- Carries three switches at the pilot's left hand in a small aircraft, including the emergency stop.
- Mounts inboard of a 25 mm frame tube. Datum: on its axis, midway between two flat supports; x along the tube, y inboard.
- Supports: M5 threads at x = ±95, y = 28.5. Each support is 24 mm wide, and may stray by 0.7 mm.
- Switches for 22 mm panel holes, in a row: key (29 mm head), run (29 mm head), stop (52 mm guard collar).
- A cover 160 x 44 mm closes their backs, centred at x = 0 on the row's line, with thread-forming 2.9 mm screws 150 mm apart.
- A panicked hand hits the stop with 200 N.
- Outdoors, 12 a year.

The blow on the stop button decides the thickness. Between supports 190 mm apart, 200 N at x = 43 gives 200 x 138 x 52 / 190 = 7.6 N m. The stop's own hole leaves 35.7 mm of the 58 mm width. At 3 mm thick that is 54 mm³, or 141 MPa, against about 240 for 6061-T6.

The row stands at y = 45, so the 52 mm collar lies within the plate, which reaches from 16.5 to 74.5. The holes are 22.3 mm, at x = -52, -7 and 43. This leaves 9.5 mm between the run switch and the stop's collar.

The plate is 216 mm long, which covers both supports and keeps them clear of the switch cover. Support holes are 6.5 mm for M5, cover holes 3.4. It is laser-cut flat and powder-coated, with the free corners rounded to 12 mm.

The part in CadQuery (millimetres):

```python
"""Switch plate. The origin is on the tube's axis, midway between the supports; x runs forward and z up.
Inboard is -y here, so the row at y = 45 is drawn at -45. The underside, which lies on the supports, is at z = 0."""

import cadquery as cq

SIDE_BAR_D = 25  # the plate mounts beside the side bar
TAB_HOLE = 16
PANEL_HOLE_D = 6.5  # for M5, with room for the welded tabs to stray
CONSOLE_T = 3
PANEL_GAP = 4
SWITCH_PLATE, SWITCH_TABS = (216, 58), 190  # length and width; distance between the supports
SWITCH_X, SWITCH_Y, SWITCH_D = {"Key switch": -52, "Run switch": -7, "Stop button": 43}, -45, 22  # 22 mm panel holes
SWITCH_COVER_SCREWS = 150
CLEAR = {3: 3.4, 4: 4.5, 5: 5.5, 6: 6.6, 8: 9}  # clearance holes by thread

middle_y = -(SIDE_BAR_D / 2 + PANEL_GAP + SWITCH_PLATE[1] / 2)
tab_y = -(SIDE_BAR_D / 2 + TAB_HOLE)

tab_holes = [(k * SWITCH_TABS / 2, tab_y) for k in (-1, 1)]
switch_holes = [(x, SWITCH_Y) for x in SWITCH_X.values()]
cover_screws = [(k * SWITCH_COVER_SCREWS / 2, SWITCH_Y) for k in (-1, 1)]

result = (
    cq.Workplane("XY")
    .moveTo(0, middle_y)
    .rect(*SWITCH_PLATE)
    .extrude(CONSOLE_T)
    .edges("|Z and >Y")
    .fillet(6)
    .edges("|Z and <Y")
    .fillet(12)
    .faces(">Z")
    .workplane(origin=(0, 0, 0))
    .pushPoints(tab_holes)
    .hole(PANEL_HOLE_D)
    .pushPoints(switch_holes)
    .hole(SWITCH_D + 0.3)
    .pushPoints(cover_screws)
    .hole(CLEAR[3])
)
```
